The probe of a laboratory homogenizer is a slim steel tube that the user screws on and off by hand. The part wanted is the tube's head, which the hand grips. Distances run down from its seat on the motor unit's adapter.

- Adapter: 24 mm outside, with an M18 x 1 internal thread 7.5 mm deep and a 17 mm bore beyond.
- Tube: 316L, 13 mm outside, with a 2 mm wall. Its upper end lies at 11 mm and its tip at 131 mm. It never comes off.
- A bush with an 11.6 mm flange is put in from above, on to the tube's end. A 9 mm collar spins above it.
- With the tip on the bottom of a sample tube, all that lies below 16 mm must enter a 27 mm mouth.
- Side load: 10 N at 121 mm.
- Hand tightening: 1 N·m.
- It meets samples, water and ethanol, and steam at 121 °C.
- Yearly quantity: 5,000.

Hub and tube must become one piece without a gap outside that holds sample, so they are welded all round and then polished. 316L suits this, because its low carbon keeps the weld resistant to corrosion. The hub is turned from bar.

The tube slides 12 mm into a 13.03 mm socket and stops at a step, which sets the probe's length. At the weld the hub tapers to 18 mm. Its wall there is 2.5 mm, close to the tube's 2 mm, so both heat alike. At the full 24 mm it would be 5.5 mm. The taper also leads the hub into the 27 mm mouth.

Above the step the bore is 12 mm, which passes the bush's flange and clears the spinning collar.

The M18 x 1 thread pulls the shoulder tight, and a 16.95 mm spigot beyond it centres the probe. The weakest section is the thread's relief, 16.6 mm outside and 12 mm inside. It sees 10 × 123 = 1,230 N·mm, or 3.8 MPa.

CAD program (build123d, mm):

```python
"""Stator hub. z = 0 is its lower end, at the weld, and z runs up; the seat on the adapter is at z = 23."""

from build123d import *

TALL = 30
COLLAR_D = 24
ADAPTER_BORE = 17
HUB_L = 23
TUBE_D = 13
HUB_THREAD = 18
HUB_THREAD_L = 7
HUB_SPIGOT = 12
HUB_BORE = 12
TUBE_IN = 12
HUB = [(18, 0), (COLLAR_D, 3.5), (COLLAR_D, HUB_L - 0.3), (COLLAR_D - 0.6, HUB_L), (HUB_THREAD, HUB_L),
       (HUB_THREAD, HUB_L + HUB_THREAD_L - 0.5), (ADAPTER_BORE - 0.05, HUB_L + HUB_THREAD_L),
       (ADAPTER_BORE - 0.05, HUB_L + HUB_SPIGOT - 0.5), (16, HUB_L + HUB_SPIGOT)]
HUB_GROOVES, HUB_MOUTH = [(16.6, HUB_L, 2)], [(HUB_BORE, HUB_L + HUB_SPIGOT - 0.5), (HUB_BORE + 1, HUB_L + HUB_SPIGOT)]
outside = HUB
inside = [(TUBE_D + 0.03, 0), (TUBE_D + 0.03, TUBE_IN), (HUB_BORE, TUBE_IN), *HUB_MOUTH]
grooves = HUB_GROOVES

inside = inside or [(0, outside[0][1]), (0, outside[-1][1])]
with BuildPart() as piece:
    with BuildSketch(Plane.XZ):
        Polygon(*[(d / 2, z) for d, z in outside + inside[::-1]], align=None)
        for d, z, width in grooves:
            with Locations((d / 2, z)):
                Rectangle(TALL, width, align=Align.MIN, mode=Mode.SUBTRACT)
    revolve(axis=Axis.Z)

result = piece.part
```
